The middle housing of a 60 mm servo motor holds the wound stator core, takes its torque and heat, and joins two end brackets. Datum: the frame's front end face and the motor axis; angles run from the horizontal, counter-clockwise seen from the rear.

- Stator core: steel, 56.09 mm across, 53 mm long, front face 2.7 mm behind the datum. It must not slip at 3.8 N m, with the housing at up to 100 C.
- A key on the core, 2 mm wide and reaching radius 28.7 mm, sits at 58 degrees and sets the core's angle.
- Front bracket: spigot 54.97 mm, 1.8 mm long. Rear bracket: spigot 55.97 mm, 1.8 mm long, its joint face 58 mm behind the datum.
- Four M3 tie screws run through on a 59 mm circle, at 32 degrees and every 90. The core's edge has a notch of 1.85 mm radius round each.
- Four M5 cap screws, with 8.5 mm heads and their key, must pass outside on a 70 mm circle at 45 degrees.
- Brackets are 60 mm square; sit flush.
- 20,000 a year.

The section is the same from end to end, so I extrude it in 6063-T6, saw it 1 mm too long, bore it and face both ends to 58 mm. The faced ends hold the brackets square to the bore, which sawn ends would not. A casting would need draft, and the walls have no room for that: a 56 mm bore in a 60 mm square leaves 2 mm.

The core is shrunk in. It is 0.09 mm larger than the bore, and aluminium outgrows steel by 11e-6 × 80 × 56 = 0.05 mm at 100 C, so grip remains. The keyway has 0.1 mm a side, because the key only sets the angle. At the front the bore steps down to 55 mm for 2.7 mm. That ledge stops the core and takes the smaller spigot.

A closed 3.5 mm hole for a tie screw would break into the bore by 0.25 mm, so the screws lie in channels that open inward. The corners are relieved with a 5 mm radius round each M5 screw, which clears its head by 0.75 mm.

The model, in CadQuery:

```python
"""Frame."""

import math
import cadquery as cq

SIDE = 60
HALF = SIDE / 2
FRAME_AT = 19
REAR_AT = 77
FRAME_L = REAR_AT - FRAME_AT
RELIEF_R, EDGE_R = 5, 2  # the corner reliefs clear an M5 socket head and its key
MOUNT_PCD = 70
TIE_PCD = 59
TIE_ANGLE = 32
LEAD_IN = 0.4
SEAT_D = 56
SHOULDER_D = 55
SHOULDER_Z = 2.7  # leaves 1.5 mm of air between the end turns and earthed metal
FRAME_CHANNEL, KEY_ANGLE, KEY_W, KEY_H, KEY_PLAY = 3.5, 58, 2, 0.7, 0.1  # the core's key sets its angle, so that the winding's leads meet their window in the rear bracket

NOTCH = MOUNT_PCD / 2 * math.cos(math.radians(45)) - RELIEF_R


def from_axis(edge):
    """The distance of an upright edge from Z."""
    center = edge.Center()
    return math.hypot(center.x, center.y)


# The square with four relieved corners
reliefs = cq.Workplane("XY").rarray(SIDE, SIDE, 2, 2).rect(2 * (HALF - NOTCH), 2 * (HALF - NOTCH)).extrude(FRAME_L)
body = (
    cq.Workplane("XY")
    .rect(SIDE, SIDE)
    .extrude(FRAME_L)
    .cut(reliefs)
    .edges("|Z")
    .filter(lambda e: from_axis(e) > HALF)
    .fillet(EDGE_R)
    .edges("|Z")
    .filter(lambda e: from_axis(e) < HALF)
    .fillet(RELIEF_R)
)

# The tie screws lie in channels that open into the bore
channels = (
    cq.Workplane("XY")
    .polarArray(TIE_PCD / 2 - 3, TIE_ANGLE, 360, 4)
    .slot2D(6 + FRAME_CHANNEL, FRAME_CHANNEL)
    .extrude(FRAME_L)
)

keyway = (
    cq.Workplane("XY")
    .center(SEAT_D / 2 - 1, 0)
    .rect(2 * (1 + KEY_H + 2 * KEY_PLAY), KEY_W + 2 * KEY_PLAY)
    .extrude(FRAME_L)
    .edges("|Z")
    .fillet(0.4)
    .rotate((0, 0, 0), (0, 0, 1), KEY_ANGLE)
)

FRAME_BORES = [(SEAT_D / 2 + LEAD_IN, FRAME_L), (SEAT_D / 2, FRAME_L - LEAD_IN), (SEAT_D / 2, SHOULDER_Z), (SHOULDER_D / 2, SHOULDER_Z), (SHOULDER_D / 2, LEAD_IN), (SHOULDER_D / 2 + LEAD_IN, 0)]

bore = (
    cq.Workplane("XZ")
    .polyline([(0, FRAME_L), *FRAME_BORES, (0, 0)])
    .close()
    .revolve(360, (0, 0, 0), (0, 1, 0))
)

result = body.cut(channels).cut(keyway).cut(bore)
```
